Between the fixed frame and the opening pane of a boat window, a seal must keep out sea water at 0.14 bar, in salt and sun from -10 to 60 °C. The frame offers a flat shelf with a groove 3 mm deep, 6.5 mm wide at its mouth and 8 mm at its floor, centred on a 300 x 124 mm loop with R28.5 corners; the flat pane shuts 6.5 mm above that shelf, but bows and lifts away by up to about 1.2 mm under pressure. The hinges and latches can hold down about 150 N of seal force in all, fittings limit the seal to 318 x 142 mm outside, the opening within it must stay at least 250 x 90 mm, and 8,000 seals are needed a year.

The pane moves by more than a millimetre, while the whole loop may push with only 150 N. A solid cord would be too stiff, so the seal is a hollow bulb, 9 mm across with a 1 mm wall. The pane squeezes it by 2.5 mm, or 28%, which leaves about 1.3 mm under pressure.

EPDM stands sun and salt; its hardness, on which the bulb's push depends, is 60 Shore A. The loop is compression moulded in one piece, without a joint. A 1 mm slit through the foot lets the core out of the bulb. The foot is 8.2 mm wide at the shelf, so the 6.5 mm groove shuts the slit and still squeezes the rubber by 0.7 mm, while its hooked flanks hold it down.

Flat wings 1.5 mm thick rest on the shelf. In front, a 1.6 mm lip stands 1.5 mm into the pane's path and sheds spray before it reaches the bulb. It leaves 276 x 100 mm clear.

CAD program (FreeCAD, mm):

```python
"""Gasket. z = 0 lies 9.5 mm under the frame's shelf, and +z points to the pane."""

from math import radians, sqrt, tan
import FreeCAD as App
import Part
from FreeCAD import Vector

SPAN_X, SPAN_Y = 243, 67
SHELF_Z = 9.5
CAVITY_W, CAVITY_Z, DOVETAIL = 6.5, 6.5, 76
VIEW_R, WING_IN_R, WING_R, WING_T = 16.5, 23, 37, 1.5
BULB_R, BULB_D, BULB_T, BULB_SQUEEZE = 28.5, 9, 1, 2.5
LIP_T, LIP_SQUEEZE, SLIT, FOOT_SQUEEZE = 1.6, 1.5, 1, 0.7
PANE_Z = 16
LIP_ROOT = Vector(WING_IN_R, 0, SHELF_Z + LIP_T / 2)
LIP_TIP = Vector(VIEW_R + LIP_T / 2, 0, PANE_Z + LIP_SQUEEZE - LIP_T / 2)
BULB_Z = PANE_Z + BULB_SQUEEZE - BULB_D / 2
WING_TOP = SHELF_Z + WING_T
BULB_FILLET = 0.4


def lines(*points):
    return Part.makePolygon(list(points)).Edges


def arc(start, middle, end):
    return Part.Arc(start, middle, end).toShape()


def tangent_arc(start, tangent, end):
    """Arc from start to end that leaves start along tangent."""
    chord = end - start
    bisector = tangent * (1 / tangent.Length) + chord * (1 / chord.Length)
    return arc(start, start + bisector * (chord.Length / bisector.Length**2), end)


# The fillets between the bulb and the wings, from the bulb's centre
fillet_r = BULB_D / 2 + BULB_FILLET
fillet_z = WING_TOP + BULB_FILLET - BULB_Z
fillet_x = sqrt(fillet_r**2 - fillet_z**2)
touch_x = fillet_x * BULB_D / 2 / fillet_r
touch_z = BULB_Z + fillet_z * BULB_D / 2 / fillet_r

# The lip leans inward from the wing's inner end
lip = LIP_TIP - LIP_ROOT
along = lip * (1 / lip.Length)
side = Vector(along.z, 0, -along.x) * (LIP_T / 2)
lip_start = LIP_ROOT + side
lip_corner = lip_start + along * ((WING_TOP - lip_start.z) / along.z)
lip_upper, lip_lower = LIP_TIP + side, LIP_ROOT - side

# The foot's half width at the shelf and at its bottom
foot_top = (CAVITY_W + SLIT + FOOT_SQUEEZE) / 2
foot_bottom = foot_top + (SHELF_Z - CAVITY_Z) / tan(radians(DOVETAIL))

# The bulb's hollow opens into the slit
hollow_r = BULB_D / 2 - BULB_T
slit_z = BULB_Z - sqrt(hollow_r**2 - (SLIT / 2) ** 2)

# The cavity squeezes the hooked foot and shuts its slit; the bulb presses the wings on the shelf.
# The section is drawn as (radius, 0, z)
wing_end = Vector(WING_R, 0, SHELF_Z)
outer_fillet = Vector(BULB_R + fillet_x, 0, WING_TOP)
outer_touch = Vector(BULB_R + touch_x, 0, touch_z)
inner_touch = Vector(BULB_R - touch_x, 0, touch_z)
inner_fillet = Vector(BULB_R - fillet_x, 0, WING_TOP)
wing_in = Vector(WING_IN_R, 0, SHELF_Z)
slit_in = Vector(BULB_R - SLIT / 2, 0, slit_z)
slit_out = Vector(BULB_R + SLIT / 2, 0, slit_z)

edges = [
    # outer wing and bulb
    *lines(wing_end, Vector(WING_R - 0.5, 0, WING_TOP), outer_fillet),
    tangent_arc(outer_fillet, Vector(-1, 0, 0), outer_touch),
    arc(outer_touch, Vector(BULB_R, 0, BULB_Z + BULB_D / 2), inner_touch),
    tangent_arc(inner_touch, Vector(BULB_Z - touch_z, 0, -touch_x), inner_fillet),
    # inner wing and lip
    *lines(inner_fillet, lip_corner, lip_upper),
    arc(lip_upper, LIP_TIP + along * (LIP_T / 2), LIP_TIP - side),
    *lines(LIP_TIP - side, lip_lower),
    tangent_arc(lip_lower, along * -1, wing_in),
    # foot, slit and hollow
    *lines(
        wing_in,
        Vector(BULB_R - foot_top, 0, SHELF_Z),
        Vector(BULB_R - foot_bottom, 0, CAVITY_Z),
        Vector(BULB_R - SLIT / 2, 0, CAVITY_Z),
        slit_in,
    ),
    arc(slit_in, Vector(BULB_R, 0, BULB_Z + hollow_r), slit_out),
    *lines(
        slit_out,
        Vector(BULB_R + SLIT / 2, 0, CAVITY_Z),
        Vector(BULB_R + foot_bottom, 0, CAVITY_Z),
        Vector(BULB_R + foot_top, 0, SHELF_Z),
        wing_end,
    ),
]
section = Part.Face(Part.Wire(edges))

# Each corner turns 90 degrees, with a straight run leading into it
corner = section.revolve(Vector(0, 0, 0), Vector(0, 0, 1), 90)
pieces = []
for angle, x, y, length in (
    (0, SPAN_X / 2, SPAN_Y / 2, SPAN_Y),
    (90, -SPAN_X / 2, SPAN_Y / 2, SPAN_X),
    (180, -SPAN_X / 2, -SPAN_Y / 2, SPAN_Y),
    (270, SPAN_X / 2, -SPAN_Y / 2, SPAN_X),
):
    run = section.extrude(Vector(0, -length, 0))
    for piece in (run, corner):
        turned = piece.rotated(Vector(0, 0, 0), Vector(0, 0, 1), angle)
        pieces.append(turned.translated(Vector(x, y, 0)))

gasket = pieces[0].multiFuse(pieces[1:]).removeSplitter()

result = gasket
Part.show(result)
```
